This one closes the back of a robot hand's forearm, and the technician works through it.

Use the centreline and the mid-height of the floor plate as datum, as seen from the front. The floor plate and the wrist plate lie 101 mm apart, middle to middle. Each is 4 mm thick and reaches this part with two tabs, 9 mm wide, at x = ±21.5. Three M3 posts come from the front wall, at (21, 86), (-5, 51) and (-21, 16).

Inside are four servo horns, 20 mm in diameter, on axes at (-23, 81), (-3, 70.5), (3, 31.5) and (23, 42.5). On each, a screwdriver must reach the centre screw and a ball-link screw, which sits 5.9 mm further from the centreline and 3.8 mm lower. The front wall is 68 mm wide, and the two should match. Loads are only those of handling. 400 a year.

The job is to hold two shelves square and still let a screwdriver reach eight screws. A flat plate does both: 4 mm acrylic, laser-cut, 68 x 113 mm, which leaves 3.9 mm beyond the tab slots at top and bottom. The slots are 9.3 x 4.3 mm, and the three posts hold the plate on the tabs.

The two outer horns lie close to the sides, so each gets a notch open to the edge, 18 mm deep and 23 mm high. The notches are centred 2 mm below the horns' axes, toward the ball screws.

The inner horns get round 22 mm windows. Centred on their axes, these would leave only 2 mm of acrylic beside the notches. I move each one 2 mm inward, which doubles that web to 4 mm, and both screws still lie inside the window. The notches' corners have 3 mm radii, since acrylic cracks from sharp ones.

The model, in CadQuery:

```python
"""Forearm rear."""

import cadquery as cq

THICK = 4
SLOT_PLAY = 0.3
CLEAR = {2: 2.4, 2.5: 2.9, 3: 3.6, 4: 4.3}
FOREARM_HALF, FOREARM_H, FOREARM_RIM, FOREARM_CORNER = 34, 101, 6, 4
CROSS_POSTS = [(21, 86), (-5, 51), (-21, 16)]
REAR_TABS, REAR_TAB_W = (-21.5, 21.5), 9  # the three cross posts hold the rear plate on them
REAR_NOTCH = (36, 23)  # a driver reaches the outer horns
REAR_WINDOW_D = 22  # and the inner ones
FINGERS = {  # knuckle, fan, shoulders of the palm plate, side of the rod; servo shaft, way of its case
    "index": dict(knuckle=(-31.5, 61), fan=-6, shoulders=(10.5, -10), side=-1, shaft=(-23, 81), case=270),
    "middle": dict(knuckle=(-10.7, 77), fan=-2, shoulders=(10, -10), side=-1, shaft=(-3, 70.5), case=0),
    "ring": dict(knuckle=(10.7, 69), fan=2, shoulders=(10, -7), side=1, shaft=(3, 31.5), case=180),
    "little": dict(knuckle=(30.5, 54), fan=6, shoulders=(10, -5), side=1, shaft=(23, 42.5), case=270),
}


def plus(*points):
    return tuple(map(sum, zip(*points)))


def wall_blank(tabs, tab_w):
    return (
        cq.Workplane("XY")
        .pushPoints([(0, FOREARM_H / 2)])
        .rect(2 * FOREARM_HALF, FOREARM_H + 2 * FOREARM_RIM)
        .extrude(THICK)
        .edges("|Z")
        .fillet(FOREARM_CORNER)
        .pushPoints([(x, y) for y in (0, FOREARM_H) for x in tabs])
        .rect(tab_w + SLOT_PLAY, THICK + SLOT_PLAY)
        .cutThruAll()
        .pushPoints(CROSS_POSTS)
        .circle(CLEAR[3] / 2)
        .cutThruAll()
    )


notches = (
    cq.Workplane("XY")
    .pushPoints([
        (-FOREARM_HALF, FINGERS["index"]["shaft"][1] - 2),
        (FOREARM_HALF, FINGERS["little"]["shaft"][1] - 2),
    ])
    .rect(*REAR_NOTCH)
    .extrude(THICK)
    .edges("|Z")
    .fillet(3)
)

plate = (
    wall_blank(REAR_TABS, REAR_TAB_W)
    .cut(notches)
    .pushPoints([plus(FINGERS["middle"]["shaft"], (2, 0)), plus(FINGERS["ring"]["shaft"], (-2, 0))])
    .circle(REAR_WINDOW_D / 2)
    .cutThruAll()
)

result = plate
```
